Guiding the 16 mm journal of an actuator shaft where it leaves the housing is this part's job. Its seat is a 19.5 mm bore, 12.6 mm deep, entered from inside; the far 2.6 mm must stay free for an O-ring, which the part shuts in. Round the entrance is a recess, 24 mm across and 1.5 mm deep. A steel cam on the shaft turns just below the recess and needs a face to rub on.

The journal swings through up to 100 degrees and presses sideways with about 2,100 N when its stop is at 90 degrees, and 3,200 N when that is set to 85. Grease is applied once, and the temperature runs from -20 to +80 °C. We need 10,000 a year.

With 2,100 N on a 16 mm journal, length matters. The bush fills the seat up to the O-ring, 10 mm, and a 1.5 mm flange adds to it. Less the chamfer, 11.1 mm of bore carries the load: 2,100 / (16 x 11.1) = 12 MPa, or 18 MPa at 3,200 N.

It is acetal, turned from rod rather than moulded, so that bore and press seat run true to each other and have no draft; a tapered bore would put the load on one end.

The outside is 0.08 mm over the seat for a press fit, and the bore is 16.16 mm, which leaves play after the press fit closes it a little. The flange, 23 mm across, fills the recess and gives the cam its thrust face. Chamfers of 0.4 mm lead the bush into its seat and the shaft into the bush.

The part in OpenSCAD (millimetres):

```openscad
// Upper bush. Pressed up into the top wall until its flange seats at z = 0. The flange is the cam's thrust face, and the far end shuts the O-ring's gland.

$fn = 96;

UPPER_BORE = 19.5;
UPPER_BORE_TOP = 77.6;
THRUST_FACE_Z = 65;
SHAFT_GLAND_W = 2.6;
SHAFT_GLAND_DEPTH = 1.75;
UPPER_D = UPPER_BORE - 2 * SHAFT_GLAND_DEPTH;
BUSH_FLANGE_D = 23;
BUSH_FLANGE_T = 1.5;
BUSH_PRESS = 0.08;
BUSH_LEAD = 0.4;
UPPER_PLAY = 0.16;
UPPER_BUSH_L = UPPER_BORE_TOP - SHAFT_GLAND_W - THRUST_FACE_Z;

bore = (UPPER_D + UPPER_PLAY) / 2;
outside = (UPPER_BORE + BUSH_PRESS) / 2;

module bush() {
    rotate_extrude()
        polygon([
            [bore + BUSH_LEAD, -BUSH_FLANGE_T],
            [BUSH_FLANGE_D / 2, -BUSH_FLANGE_T],
            [BUSH_FLANGE_D / 2, 0],
            [outside, 0],
            [outside, UPPER_BUSH_L - BUSH_LEAD],
            [outside - BUSH_LEAD, UPPER_BUSH_L],
            [bore, UPPER_BUSH_L],
            [bore, -BUSH_FLANGE_T + BUSH_LEAD]
        ]);
}

bush();
```
